- The last bending link of a hollow-wrist welding robot, between the cheeks of a fork 136 mm apart. It also holds the tool's drive.
- Datum: where bending axis (y) and tool axis (x, toward the tool) cross.
- Bending reducer: output face at y = -30, 62 mm across, M4 threads on a 46 circle. It sits in a boss of the fork, 104 across, whose face is at y = -34.
- Opposite support: a bearing 35 x 47 x 7 at y = 57.5 to 64.5.
- Tool reducer: seats at x = 85; flange 115, body 90 reaching 27.5 back, screws on a 102 circle. The gear on its input is 49 across and starts at x = 41.5.
- A steel ring, 132 across, covers that reducer's flange. Its skirt ends at x = 85.2 and presses on an O-ring in this part.
- That gear is driven from a shaft parallel to x at y = 40, turned by mitre gears from a shaft in the bending axis. It runs in bearings 12 x 24 x 6 at x = 20 to 26 and 15 x 24 x 5 at x = 35 to 40; two M4 set screws at x = 30.5 lock the spacer between them.
- A 23 mm torch cable runs through the middle into a 28 mm tube. A bell mouth, 34 x 62, leads it in: it sits at x = 28 on two M3 screws, 53 apart along z.
- Peaks: 74 N m in bending, 63 about the tool. Greased gears; IP54.
- Under 136 mm across at the tool end, since it swings between the cheeks. 300 a year.

This link hangs at the end of the arm, so it should be light. Cutters reach all its rooms, but from a solid block most of the metal would go to chips. A cored A356 sand casting comes near to shape; the seats and the gear room are milled, and the bores for the mitre gears and the shaft at y = 40 are cut from the solid.

On one side an ear, 13 mm thick, takes the bending reducer in a 3 mm deep pilot. Six M4 screws hold it by friction: 6 x 4.5 kN x 0.15 x 23 mm = 93 N m for 74. On the other side a knuckle of 34 mm encloses the mitre gears in a 24 mm bore, with 5 mm of wall. It ends in a 35 mm trunnion for the bearing, bored for a shaft seal.

Ear and knuckle stand at least 40 mm apart, and the torch cable passes between them. A 7 mm back wall with a 30 mm hole and a seal seat closes the gear room at its rear.

The front is a 132 mm ring, which swings between the cheeks with 2 mm free on each side. It has an O-ring groove of 124 mean diameter, outside the reducer's flange. Two threaded ports let grease in and out.

The model, in build123d:

```python
"""Wrist housing."""

import math
from functools import cache
from math import cos, radians, sin
from typing import NamedTuple
from build123d import *

ARM_LENGTH = 640  # axis 2 to axis 3
WRIST_X = 648  # along axis 4, from above axis 3 to the wrist centre
FIT = 0.04
GRIP = 0.02  # a journal is this much over its bearing's bore; half of it on small ones
LEAD = 0.5  # lead-in chamfer
CLEAR = {3: 3.4, 4: 4.5, 5: 5.5, 6: 6.6, 8: 9, 10: 11, 12: 13.5}  # clearance holes
SINK = {3: 6.5, 4: 7.8, 5: 9.5, 6: 11, 8: 14.5, 10: 17.5, 12: 20}  # counterbores
GROOVE_W = 2.8
GROOVE_DEEP = 1.55
WAVE_DOWEL = (4, 10)  # the dowel that a strain-wave unit's hole is made for: diameter and length
DIAMOND = (6, WAVE_DOWEL[0] - FIT / 2, 3.5, 1)  # a diamond pin in each link clocks it on its unit: length of the shank; diameter, length and lands of the head
ZERO_HOLE = (3, 4)  # H7, and depth: a pair stands across each joint, and takes the two pins of a gauge at the axis's zero
FILLER = 10
FILLER_SEAT = 18


class Cycloid(NamedTuple):
    d: float
    flange: float  # its thickness
    spigot: float  # behind the flange
    body: float  # in front of it
    bolt_r: float
    bolts: int
    screw: int
    seat: float  # the flange's mounting face lies so far behind z = 0
    back: float  # so does the output's rear face, and the floors of its pockets lie as far in front
    face: float  # mounting face of the output
    output: float
    hub: float  # the output's diameter inside the housing
    bore: float  # through the middle
    link_r: float  # screws to the link: radius, degrees to each side of a pair's middle, thread, depth
    link_spread: float
    link_screw: int
    link_deep: float
    dowel_r: float
    module: float  # of the spur stage
    sun: int
    planet: int
    planet_w: float
    crank: float  # diameter of a planet's shaft
    pocket: float  # over each crank
    hollow: bool = False  # the planets lie behind the unit, round a hollow sun

    @property
    def front(self):
        return self.face - PILOT - 1


class Case(NamedTuple):
    """The ring that clamps a unit's flange, covers it, and carries the joint's stops."""
    unit: Cycloid
    d: float
    grip: float  # of ring and flange, under the screws' heads


RV_1 = Cycloid(234, 14, 200, 176, 110, 8, 8, 31, 34, 49, 150, 128, 36, 52, 10.5, 10, 21, 34, 1.25, 51, 30, 10, 15, 28, hollow=True)
RV_2 = Cycloid(197, 14, 160, 166, 92.5, 12, 6, 31, 34, 49, 150, 128, 36, 55, 11.5, 12, 21, 34, 1, 21, 60, 10, 15, 63)
RV_3 = Cycloid(159, 12, 126, 132, 74, 12, 5, 24, 27, 40, 114, 98, 28, 42, 11, 8, 15, 26.5, 1, 18, 42, 8, 12, 45)
CASE_1, CASE_2, CASE_3 = Case(RV_1, 240, 46), Case(RV_2, 204, 48), Case(RV_3, 168, 40)
PILOT = 3  # depth of a unit's output in its link
REDUCER_1_Z, REDUCER_2_Y, REDUCER_3_Y = 287, 92, 19  # the planes between the discs


class Wave(NamedTuple):
    d: float
    flange: float
    bolt_circle: float
    screw: int
    body: float
    depth: float
    face: float
    length: float
    bore: float
    shaft: float
    output: float
    output_circle: float
    output_holes: int
    output_screw: int
    input: float
    input_circle: float
    input_screw: int
    dowel: float  # angle of the dowel hole in the output's screw circle

    @property
    def tail(self):
        return self.face + 1 - self.length


WAVE_5 = Wave(95, 8, 84, 3, 74, 25.5, 19, 51.5, 21, 26, 62, 46, 8, 4, 34, 27.5, 3, 180)
WAVE_6 = Wave(115, 9, 102, 4, 90, 27.5, 21, 55.5, 29, 35, 76, 57, 12, 4, 42, 35.5, 3, 345)
FOOT_T = 22
DECK_Z = REDUCER_1_Z - RV_1.face + PILOT
CONE = [(170, FOOT_T), (143, 130), (122, DECK_Z)]  # radius and height: root, waist, top
HUB_2 = (100, REDUCER_2_Y + RV_2.face - PILOT, 176)  # radius, inner and outer face
HUB_3 = (80, REDUCER_3_Y + RV_3.face - PILOT, 104)
BARREL_X = 281
COLLAR_R = 96
TORCH_WAY = 26
ROOT_X = 282
GAP_Y = 68
WAVE_5_Y, BOSS_5_R, BOSS_5_Y, BOSS_5_GAP = -49, 52, -34, 2.5  # the boss is faced; the wrist keeps this gap to its cast side
WAVE_6_X, RING_R, RING_BACK = 85, 66, 54
WAVE_6_RELIEF = 0.3  # under the back of unit 6, which sits on its flange alone
FLANGE_D = 86
FLANGE_X = 116
RING_GAP, RING_SEAL_R = 0.2, 62  # an O-ring under the ring's skirt runs round unit 6 and the pocket of its pinion
TOOL_DEEP = 6
GEAR_6 = 47
PINION_6 = 33
MITRE_BACK = 20
SHAFT_6_Y, PINION_6_ROOM = (GEAR_6 + PINION_6) / 2, PINION_6 + 3
GEAR_6_X, GEAR_6_W = WAVE_6_X + WAVE_6.tail, 10
GEAR_FLOOR = GEAR_6_X - GEAR_6_W - 1
GEAR_BOX = (31.5, 26, 28, 35)  # outside and inside radius, outer and inner face of its back wall
WRIST_FILLERS, WRIST_FILLER_DEEP = ((37, 16.5), (42, 34)), 14  # grease goes in at the knuckle's back and out on top of the gear box: place and seat of each plug, depth of their holes
EAR = (35, -20, -33)  # radius and faces of the ear on unit 5
KNUCKLE_R, KNUCKLE_Y, TRUNNION, TRUNNION_SHOULDER = 17, 57.5, (35, 47, 7), 19
MITRE_ROOM, MITRE_SEAL = 24, (22, 28, 4)  # the seal in the trunnion shuts this room; the mitre gear passes through it
BELL = (34, 62, 10, 5)
BELL_SCREWS = [(0, v * 26.5) for v in (-1, 1)]
BELL_HOLE = 6
WRIST_BEARING = (12, 24, 6)
PINION_BEARING_X = 35
CENTRE_SEAL = (28, 37, 4)
CENTRE_TUBE = (28, TORCH_WAY)
CUT = Mode.SUBTRACT
UP = (Align.CENTER, Align.CENTER, Align.MIN)


def along_x(y=0, z=0):
    """A plane whose normal is +x; its own x and y are y and z."""
    return Plane((0, y, z), x_dir=(0, 1, 0), z_dir=(1, 0, 0))


def along_y(x=0, z=0):
    """A plane whose normal is +y; its own x and y are x and -z."""
    return Plane((x, 0, z), x_dir=(1, 0, 0), z_dir=(0, 1, 0))


def polar(r, angle):
    return r * cos(radians(angle)), r * sin(radians(angle))


def spin(profile, on=Plane.XY, mode=Mode.ADD):
    """Revolves (radius, height) corners about the plane's normal; a third number rounds that corner."""
    with BuildSketch(mode=Mode.PRIVATE) as half:
        Polygon(*[p[:2] for p in profile], align=None)
        for r, h, radius in (p for p in profile if len(p) > 2):
            fillet(half.vertices().sort_by_distance((r, h, 0))[0], radius)
    upright = Plane(on.origin, x_dir=on.x_dir, z_dir=-on.y_dir)
    return revolve(upright * half.face(), Axis(on.origin, on.z_dir), mode=mode)


def rounds(d, start, end, on=Plane.XY, at=((0, 0),), mode=Mode.ADD):
    """Cylinders between two heights above a plane."""
    with Locations(on.offset(min(start, end))), Locations(*at):
        Cylinder(d / 2, abs(end - start), align=UP, mode=mode)


def holes(d, start, end, on=Plane.XY, at=((0, 0),)):
    rounds(d, start, end, on, at, CUT)


def seat(d, mouth, floor, on=Plane.XY, over=0):
    """A bore with a lead-in at its mouth; over clears what stands above the mouth."""
    way = math.copysign(1, floor - mouth)
    rim = [(d / 2 + LEAD, mouth - way * over)] if over else []
    spin([(0, mouth - way * over), *rim, (d / 2 + LEAD, mouth), (d / 2, mouth + way * LEAD), (d / 2, floor), (0, floor)], on, CUT)


def prism(sketch, start, end, on=Plane.XY, mode=Mode.ADD, taper=0):
    """Extrudes a sketch between two heights above a plane."""
    return extrude([on.offset(start) * f for f in sketch.faces()], abs(end - start), dir=on.z_dir * math.copysign(1, end - start), taper=taper, mode=mode)


def oblong(w, h, r, at=((0, 0),)):
    with BuildSketch(mode=Mode.PRIVATE) as s:
        with Locations(*at):
            RectangleRounded(w, h, r)
    return s.sketch


def outline(corners):
    """A polygon; a third number rounds that corner."""
    with BuildSketch(mode=Mode.PRIVATE) as s:
        Polygon(*[p[:2] for p in corners], align=None)
        for x, y, radius in (p for p in corners if len(p) > 2):
            fillet(s.vertices().sort_by_distance((x, y, 0))[0], radius)
    return s.sketch


def radial(on, r, height, angle):
    """A plane on a cylinder about the normal of another, looking outward."""
    out = on.x_dir * cos(radians(angle)) + on.y_dir * sin(radians(angle))
    return Plane(on.origin + on.z_dir * height + out * r, x_dir=on.z_dir, z_dir=out)


def zero_holes(name):
    for at in ZERO_HOLES[name]:
        holes(ZERO_HOLE[0], 2, -ZERO_HOLE[1], at)


def wave_dowel(w, turn=0):
    return [polar(w.output_circle / 2, w.dowel + turn)]


EAR_SCREWS = [polar(WAVE_5.output_circle / 2, 22.5 + 45 * k) for k in range(1, 7)]
RING_SCREWS = [polar(WAVE_6.bolt_circle / 2, 30 * k) for k in range(1, 12)]
MITRE_END = MITRE_BACK + WRIST_BEARING[2]
SPACER_SCREWS = [radial(along_x(SHAFT_6_Y), 0, (MITRE_END + PINION_BEARING_X) / 2, angle) for angle in (90, 270)]
AT_WRIST_FILLERS = [radial(along_y(), WRIST_FILLERS[0][1], WRIST_FILLERS[0][0], 180), radial(along_x(), WRIST_FILLERS[1][1], WRIST_FILLERS[1][0], 90)]
ZERO_HOLES = {
    "Base": [radial(Plane.XY, CONE[-1][0] + 1, DECK_Z - 8, 90)], "Case 1": [radial(Plane.XY, CASE_1.d / 2, RV_1.face - 12, -90)],
    "Case 2": [radial(Plane.XY, CASE_2.d / 2, RV_2.face - 12, -15)], "Case 3": [radial(Plane.XY, CASE_3.d / 2, RV_3.face - 12, 195)],
    "Lower arm": [radial(along_y(), HUB_2[0], HUB_2[1] + 8, 75), radial(along_y(ARM_LENGTH), HUB_3[0], HUB_3[1] + 8, 105)],
    "Elbow housing": [radial(along_x(), COLLAR_R, BARREL_X - 8, 225)],
    "Forearm": [radial(along_x(), COLLAR_R - 1, ROOT_X + 5, 225), radial(along_y(WRIST_X), BOSS_5_R, BOSS_5_Y - 3.5, -90)],
    "Wrist housing": [radial(along_y(), EAR[0], (EAR[1] + EAR[2]) / 2 + 1, -90), radial(along_x(), RING_R, WAVE_6_X - 8, 105)],
    "Tool flange": [radial(Plane.XY, FLANGE_D / 2, FLANGE_X - TOOL_DEEP - 3, 105)],
}


@cache
def wrist_outside():
    box_r, _, back, _ = GEAR_BOX
    with BuildPart() as p:
        spin([(0, back - 3), (box_r - 1, back - 2, 2), (box_r, RING_BACK - 2), (RING_R - 12, RING_BACK - 0.5), (RING_R, RING_BACK + 6, 6), (RING_R, WAVE_6_X + 1.5), (0, WAVE_6_X + 3)], along_x())
        spin([(0, EAR[1] + 1), (EAR[0], EAR[1], 2), (EAR[0], EAR[2] - 1), (0, EAR[2] - 2)], along_y())
        prism(outline([(0, -EAR[0] + 5), (RING_BACK + 2, -box_r + 3), (RING_BACK + 2, box_r - 3), (0, EAR[0] - 5)]), EAR[1] - 1, EAR[2], along_y())
        prism(outline([(back + 2, -box_r + 3), (RING_BACK + 2, -box_r + 3), (RING_BACK + 2, box_r - 3), (back + 2, box_r - 3)]), EAR[1] - 1, -5, along_y())
        spin([(0, 21), (KNUCKLE_R, 22, 4), (KNUCKLE_R, KNUCKLE_Y - 10), (TRUNNION_SHOULDER, KNUCKLE_Y - 5), (TRUNNION_SHOULDER, KNUCKLE_Y + TRUNNION[2] + 2), (0, KNUCKLE_Y + TRUNNION[2] + 3)], along_y())
        spin([(0, 0), (KNUCKLE_R - 0.5, 0), (KNUCKLE_R - 0.5, 28), (22, 33), (22.5, RING_BACK + 8), (0, RING_BACK + 8)], along_x(SHAFT_6_Y))
        for at in AT_WRIST_FILLERS:
            spin([(0, -7), (9, -7), (8.5, 1.5), (0, 2)], at)
    return p.part


@cache
def wrist_room():
    back = GEAR_BOX[2]
    with BuildPart() as p:
        spin([(0, back - 4), (11, back - 4), (11, GEAR_FLOOR + 2), (GEAR_BOX[1] - 2, GEAR_FLOOR + 2), (GEAR_BOX[1] - 2, RING_BACK + 7), (WAVE_6.body / 2 - 2, RING_BACK + 7), (WAVE_6.body / 2 - 2, FLANGE_X), (0, FLANGE_X)], along_x())
    return p.part


def bell_seat():
    return oblong(BELL[0] + 1, BELL[1] + 20, 8.5)


axis, cross, shaft = along_x(), along_y(), along_x(SHAFT_6_Y)
with BuildPart() as p:
    add(wrist_outside())
    add(wrist_room(), mode=CUT)
    holes(2 * RING_R + 4, WAVE_6_X, FLANGE_X, axis)
    seat(WAVE_6.body, WAVE_6_X, WAVE_6_X - WAVE_6.depth - WAVE_6_RELIEF, axis)
    holes(2 * GEAR_BOX[1], GEAR_FLOOR, WAVE_6_X, axis)
    holes(WAVE_6.input + 2, GEAR_BOX[3], WAVE_6_X, axis)
    seat(CENTRE_SEAL[1], GEAR_BOX[3], GEAR_BOX[3] - CENTRE_SEAL[2], axis)
    holes(CENTRE_TUBE[0] + 2, GEAR_BOX[2] - 2, GEAR_BOX[3], axis)
    holes(WAVE_6.screw, WAVE_6_X, WAVE_6_X - 13, axis, RING_SCREWS)
    inner, outer, floor = RING_SEAL_R - GROOVE_W / 2, RING_SEAL_R + GROOVE_W / 2, WAVE_6_X + RING_GAP - GROOVE_DEEP
    spin([(inner, floor), (outer, floor), (outer, WAVE_6_X), (inner, WAVE_6_X)], axis, CUT)
    prism(bell_seat(), GEAR_BOX[2] - 4, GEAR_BOX[2], axis, CUT)
    holes(3, GEAR_BOX[2], GEAR_BOX[2] + BELL_HOLE, axis, BELL_SCREWS)
    holes(PINION_6_ROOM, GEAR_FLOOR, WAVE_6_X, shaft)
    seat(WRIST_BEARING[1] + FIT / 2, GEAR_FLOOR, MITRE_BACK, shaft)
    for at in SPACER_SCREWS:
        holes(4, 0, GEAR_BOX[0], at)
    for at in AT_WRIST_FILLERS:
        holes(FILLER_SEAT, 0, 3, at)
        holes(FILLER, 0, -WRIST_FILLER_DEEP, at)
    holes(WRIST_BEARING[1] - 2, 0, GEAR_BOX[3], shaft)
    holes(2 * (BOSS_5_R + BOSS_5_GAP), EAR[2], -RING_R, cross)
    seat(WAVE_5.output, EAR[2], WAVE_5_Y + WAVE_5.face, cross)
    holes(WAVE_5.shaft + 4, EAR[2], WAVE_5_Y + WAVE_5.face + 2, cross)
    holes(CLEAR[4], EAR[2], EAR[1], cross, EAR_SCREWS)
    holes(SINK[4], EAR[1], EAR[1] + 2, cross, EAR_SCREWS)
    holes(WAVE_DOWEL[0], EAR[2], WAVE_5_Y + WAVE_5.face + DIAMOND[0], cross, wave_dowel(WAVE_5))
    spin([(0, KNUCKLE_Y + TRUNNION[2]), (TRUNNION[0] / 2 - LEAD, KNUCKLE_Y + TRUNNION[2]), ((TRUNNION[0] + GRIP / 2) / 2, KNUCKLE_Y + TRUNNION[2] - LEAD), ((TRUNNION[0] + GRIP / 2) / 2, KNUCKLE_Y), (TRUNNION_SHOULDER + 2, KNUCKLE_Y), (TRUNNION_SHOULDER + 2, GAP_Y + 2), (0, GAP_Y + 2)], cross, CUT)
    holes(MITRE_ROOM, SHAFT_6_Y - 12, GAP_Y, cross)
    seat(MITRE_SEAL[1], KNUCKLE_Y + TRUNNION[2], KNUCKLE_Y + TRUNNION[2] - MITRE_SEAL[2], cross)
    zero_holes("Wrist housing")

result = p.part
```
